A jig grinder's head rides on the column in a 60° dovetail with a taper gib. To lock it, your bolt turns a hand screw's sideways push into a pull on the gib, which draws the head onto its flat ways.

Datum: the plane of the flat ways, and the bolt's axis square to it.
- Head: 28 mm bore, blind 30 mm in front of the plane. Column: groove 26 mm deep behind it.
- Screw: square to the bolt, 14 mm in front of the plane, with a 10 mm nose and 90° point.
- The gib's back meets the plane 0.7 mm from the bolt's axis, on the screw's side, leaning further that way with depth, at 60°. It tapers by 0.6° along the ways.

Push: 60 N at 99 mm on M12, 60 x 99 / (0.2 x 12) = 2,475 N. Oil and fine grit. 120 a year.

The bolt is turned from 42CrMo4, with its shank ground to 27.95 mm so that it slides in the 28 mm bore. It is 52.5 mm long and leaves 2 mm at the bore's end and 1.5 mm to the groove's floor.

**Cone seat.** A 90° seat, 13 mm across, lies 0.5 mm nearer the column than the screw's axis. The point therefore bears on the seat's front side and draws the bolt forward, by up to 0.5 mm. The point slides there under load, so the seat is induction-hardened.

**Hook.** A milled notch leaves a 60° face behind the gib. A draw of 0.5 mm moves this face 0.5 x cos 60° = 0.25 mm against the gib. The notch's floor stands clear, so only the slanting face presses.

**Round shank.** It can turn by the 0.6° of the taper, so a straight notch still lies flat on the gib.

CAD program (FreeCAD, mm):

```python
"""Head lock bolt. The clamp screw's point draws it into its bore; its hook presses the gib on the column's flank, and so pulls the head onto the flat ways and the right flank.

Y is the bolt's axis and points into the column; the plane of the flat ways is y = 236. The screw comes from the left, which is -X."""

import math
import FreeCAD as App
import Part
from FreeCAD import Vector

X, Y, Z = Vector(1, 0, 0), Vector(0, 1, 0), Vector(0, 0, 1)
PLAY = 0.05
WAY_Y = 236
WAY_HALF = 112
DOVETAIL_HALF, DOVETAIL_DEPTH, DOVETAIL_ANGLE = 50, 26, 60
GIB = 9
GIB_SLOPE = 0.6
LOCK_BOLT_D, LOCK_BOLT_X, LOCK_BOLT_Y, LOCK_SEAT_D, LOCK_DRAW = 28, -40, (208, 260.5), 13, 0.5  # its cone seat lies LOCK_DRAW behind the clamp screw's axis
CLAMP_AT = Vector(-WAY_HALF, 222, 28)
LOCK_BOLT_AT = Vector(LOCK_BOLT_X, 0, CLAMP_AT.z)


def tan(a):
    return math.tan(math.radians(a))


def head_gib_seat(root, floor):
    """Corners of the room beside the left flank, which meets the plane of the flat ways at root."""
    ys = (floor, WAY_Y + DOVETAIL_DEPTH + 4)
    return [*((root - (y - WAY_Y) / tan(DOVETAIL_ANGLE), y) for y in ys), *((root - 28, y) for y in ys[::-1])]


def lock_bolt_blank():
    r, (front, back) = (LOCK_BOLT_D - PLAY) / 2, LOCK_BOLT_Y
    blank = Part.makeCylinder(r, back - front, Y * front, Y)
    for y, size in ((front, 1), (back, 0.5)):
        rim = [e for e in blank.Edges if isinstance(e.Curve, Part.Circle) and abs(e.CenterOfMass.y - y) < 1e-4]
        blank = blank.makeChamfer(size, rim)
    return blank


def lock_bolt_notch():
    turned_at = App.Rotation(Y, -GIB_SLOPE).multVec(LOCK_BOLT_AT)
    return head_gib_seat(GIB - DOVETAIL_HALF - turned_at.x, WAY_Y - 0.5)


r = LOCK_BOLT_D / 2
corners = [Vector(x, y, -r) for x, y in lock_bolt_notch()]
notch = Part.Face(Part.makePolygon(corners + corners[:1])).extrude(Z * (2 * r))

seat_y = CLAMP_AT.y + LOCK_DRAW
seat_depth = LOCK_SEAT_D / 2 - 1.5
hole = Part.makeCylinder(1.5, 2 * r - seat_depth, Vector(r, seat_y, 0), -X)
seat = Part.makeCone(1.5, LOCK_SEAT_D / 2, seat_depth, Vector(seat_depth - r, seat_y, 0), -X)

result = lock_bolt_blank().cut(notch).cut(hole.fuse(seat)).removeSplitter()
Part.show(result)
```
